Staff drop a tub of dirty dishes into the back of a robot many times a shift, often without looking. Design the fixed white surround that receives it, 2,000 a year.

Datum: floor midway between the drive wheels, y rearward, in mm.

- Steel plate beneath: top at z 300, edges at x ±197.5 and y 231.5. M4 threads at x ±186, y -22 and x ±178, y 170. Bolt heads, 9.5 across and 2.8 high, at x ±60, y 175. Drain holes, 12 across, at x ±184, y 75. A third hole of that size, at x 0, y 80, leaves room for a moulding gate.
- Tub: its well measures x ±179, y 6 to 213 at z 305 and widens 6° a side. Its front corners have a radius of 27, its rear ones 68. Its outer wall ends at z 344, x ±201.8, y -42 and 236. It stands on five feet, 8 across, that end at z 303: at x 0, y 110 and at x ±120, y 45 and 165.
- The body's white band, z 293 to 351, ends at y -42 and should run on round the rear.
- Load: 10 kg of dishes and the tub.
- Dishwater must leave only by the drains. Room temperature varies by 30 °C.
- The tub must not go in back to front.

The part continues a visible band, so it is moulded in white ABS, 3 mm thick, widening upward by 1° to leave the mould. Its floor lies on the steel plate, which takes the load. The wall hangs down to z 293 and hides the plate's edge.

Seven ribs inside guide the tub. They follow its well with 0.5 mm of play, and their upper 10 mm slope away to catch it. Two stand in the rear corners, where the tub's 68 mm radius passes and its tighter front corners don't, so a reversed tub stays out.

Washers cover the floor's screw holes, and the rest of it is closed. Water stands on the flat floor, and plain washers would let it through, so these four have a bonded rubber face, which seals on the floor and closes round the thread. They are 2 mm thick, so the screws are M4 x 10: past washer and floor, 5 mm is left for the 4 mm plate. Water leaves through two 10 mm spouts with 6 mm bores, which pass the plate's drain holes. Low hoods cover the two bolt heads.

At the front, the drains get all the water only with a change to the tub. The front wall stops at z 342, where its outer face lies at y -41.6, 0.4 mm behind the tub's, so what runs down the front of a tub that ends at y -42 drips outside. This wall can't come forward to catch it, because the body begins at y -42. The tub's designer is therefore asked to move the tub's outer wall back 6 mm at the front, to y -36. It then drips 2.5 mm inside this wall's inner face, which lies at y -38.5, and this part suits it without a change.

Across 372 mm of screw spacing and 30 °C, ABS moves about 0.9 mm more than steel, or 0.45 mm at each side. The M4 screws therefore pass 5.5 mm holes, which leave 0.75 mm all round.

CAD program (FreeCAD, mm):

```python
"""Tub seat."""

import math
import FreeCAD as App
import Part
from FreeCAD import Vector

WALL = 3  # of all mouldings
DRAFT = 1
SEAM = 0.3
PLATE = 4  # the steel plate beneath, and an aluminium one 40 mm under it
BASE_HALF = 206
BASE_REAR = 240
REAR_R = 95
SKIRT_TOP = 252
BAND_LOW, BAND_TOP = 293, 351
BAND_SEAM = -42  # the band is parted here, because its two moulds pull different ways
TUB_LOW = 344
TUB_FLOOR = 305
TUB_RIM, TUB_SLOPE, TUB_CORNER = 14, 24, 24
GUIDE_TOP, GUIDE_LEAD, GUIDE_PLAY, SEAT_LEAD = 340, 10, 0.5, 1.4  # ribs that lead the tub home, and the chamfer of the seat's mouth
SEAT_GATE, SEAT_GATE_D = (0, 80), 5.5  # a pad under its floor
DRAINS, SPOUT_D, DRAIN_D = [(-184, 75), (184, 75)], 10, 6  # the seat's floor is closed but for two spouts, which pass the steel plate
HOOD_D, HOOD_T = 12, 1.5  # over each of the two bolt heads
SEAT_SCREWS = [(s * x, y) for x, y in ((186, -22), (178, 170)) for s in (-1, 1)]
SEAT_HOLE = 5.5  # wide under its rubber-faced washer, so that the moulding may shrink and grow on the steel plate
RIB_T = 1.8
DECK_Z = SKIRT_TOP
PROFILE_H = 40
SPINE_X = 60
SPINE_BOLTS = (-110, -65, 175)
SPINE_Z = DECK_Z + PLATE
TUB_PLATE_Z = SPINE_Z + PROFILE_H
COLUMN_Z = TUB_PLATE_Z + PLATE


def tan(degrees):
    return math.tan(math.radians(degrees))


def taper(start, way, length, d, draft=0.5):
    """A boss, pin or hole that has the diameter d at its start and widens along its way."""
    return Part.makeCone(d / 2, d / 2 + length * tan(draft), length, Vector(*start), Vector(*way))


def drafted_block(length, width, height, draft=DRAFT):
    """A centred rectangle drawn up or down from z 0, narrowing by the draft; a negative draft widens it."""
    sections = []
    for z in (0, height):
        x, y = length / 2 - abs(z) * tan(draft), width / 2 - abs(z) * tan(draft)
        sections.append(Part.makePolygon([Vector(-x, -y, z), Vector(x, -y, z), Vector(x, y, z), Vector(-x, y, z), Vector(-x, -y, z)]))
    return Part.makeLoft(sections, True, True)


def rib(centre, length, z, height, turn=0):
    """A rib along x that has its free edge at this height, and thickens toward its root."""
    body = drafted_block(length, RIB_T, height, -0.5)
    body.Placement = App.Placement(Vector(*centre, z), App.Rotation(Vector(0, 0, 1), turn))
    return body


def seat_plan(grow, z, front, radius):
    """The rear of the base from above, cut off at the front."""
    x, y, rear = BASE_HALF + grow, BASE_REAR + grow, REAR_R + grow
    corners = [(radius - x, front + radius, radius, 180), (x - radius, front + radius, radius, 270),
               (x - rear, y - rear, rear, 0), (rear - x, y - rear, rear, 90)]
    arcs = [Part.makeCircle(r, Vector(cx, cy, z), Vector(0, 0, 1), a, a + 90) for cx, cy, r, a in corners]
    edges = []
    for i, arc in enumerate(arcs):
        last = arcs[i - 1]
        edges += [Part.makeLine(last.valueAt(last.LastParameter), arc.valueAt(arc.FirstParameter)), arc]
    return Part.Wire(edges)


def drafted_plan(grow, z, front, radius, height, draft=DRAFT):
    """The seat's plan drawn up from z, narrowing by the draft; a negative draft widens it."""
    d = -height * tan(draft)
    return Part.makeLoft([seat_plan(grow, z, front, radius), seat_plan(grow + d, z + height, front - d, radius + d)], True, True)


def seat_body():
    return drafted_plan(-1.3, BAND_LOW, BAND_SEAM + SEAM + 1, 1.5, BAND_TOP - BAND_LOW, -DRAFT)


def seat_sill():
    """The seat's front wall is lower than the tub's bank, which is to drip inside it, at y -36."""
    return drafted_block(2 * (BASE_HALF - 0.8 - WALL), 30, 20, -DRAFT).translated(Vector(0, BAND_SEAM, TUB_LOW - 2))


def well_plan(grow, z):
    """The tub's well from above, as wide as it is at its floor."""
    inset = 7 + TUB_RIM + 9 - grow
    return seat_plan(-inset, z, BAND_SEAM + TUB_SLOPE + inset - 3, TUB_CORNER + grow)


def seat_guides():
    """Ribs that centre the well before the bank reaches the seat. Those in the rear corners keep the tub out if it is turned end for end."""
    corner = REAR_R - 18
    places = [*[((s * 100, BAND_SEAM + 30), 56, 90) for s in (-1, 1)], *[((s * (BASE_HALF - 18), 38), 31, 0) for s in (-1, 1)], ((0, BASE_REAR - 18), 31, 90),
              *[((s * (BASE_HALF - REAR_R + corner / math.sqrt(2)), BASE_REAR - REAR_R + corner / math.sqrt(2)), 31, s * 45) for s in (-1, 1)]]
    knee, grow = GUIDE_TOP - GUIDE_LEAD, WALL + GUIDE_PLAY
    slope = lambda z: grow + (z - TUB_FLOOR) * tan(6)
    well = Part.makeLoft([well_plan(slope(COLUMN_Z), COLUMN_Z), well_plan(slope(knee), knee), well_plan(slope(knee) + GUIDE_LEAD + 1, GUIDE_TOP + 1)], True, True)
    return [rib(centre, length, GUIDE_TOP, COLUMN_Z + 1 - GUIDE_TOP, turn).cut(well) for centre, length, turn in places]


def seat_hollow():
    front = BAND_SEAM + SEAM + 0.9 + WALL
    hollow = drafted_plan(-1.2 - WALL, COLUMN_Z + WALL, front, 1.5, BAND_TOP - COLUMN_Z, -DRAFT)
    hollow = hollow.fuse(seat_sill())
    mouth = Part.makeLoft([seat_plan(-1.2 - WALL, BAND_TOP - 4, front - 2, 1.5), seat_plan(SEAT_LEAD - 0.4 - WALL, BAND_TOP, front - 2, 1.5)], True, True)
    hollow = hollow.fuse(mouth).removeSplitter()
    for guide in seat_guides():
        hollow = hollow.cut(guide)
    for s in (-1, 1):
        hollow = hollow.cut(Part.makeCylinder(HOOD_D / 2 + WALL, HOOD_T + SEAM, Vector(s * SPINE_X, SPINE_BOLTS[-1], COLUMN_Z + WALL)))
    return hollow


def seat_openings():
    openings = drafted_plan(-1.3 - WALL, BAND_LOW - 1, BAND_SEAM - 10, 1.5, COLUMN_Z - BAND_LOW + 1)  # the tub plate lies in here
    holes = [Part.makeCylinder(SEAT_HOLE / 2, WALL, Vector(x, y, COLUMN_Z)) for x, y in SEAT_SCREWS]
    holes += [taper((s * SPINE_X, SPINE_BOLTS[-1], COLUMN_Z + WALL + SEAM), (0, 0, -1), 2 * WALL, HOOD_D, DRAFT) for s in (-1, 1)]
    openings = openings.multiFuse(holes)
    for points, d in ((DRAINS, SPOUT_D), ([SEAT_GATE], SEAT_GATE_D)):
        for point in points:
            openings = openings.cut(taper((*point, BAND_LOW), (0, 0, 1), COLUMN_Z - BAND_LOW, d, DRAFT))
    return openings.multiFuse([taper((*point, COLUMN_Z + WALL), (0, 0, -1), COLUMN_Z + WALL - BAND_LOW, DRAIN_D, DRAFT) for point in DRAINS])


seat = seat_body().cut(seat_hollow()).cut(seat_openings())

result = seat.removeSplitter()
Part.show(result)
```
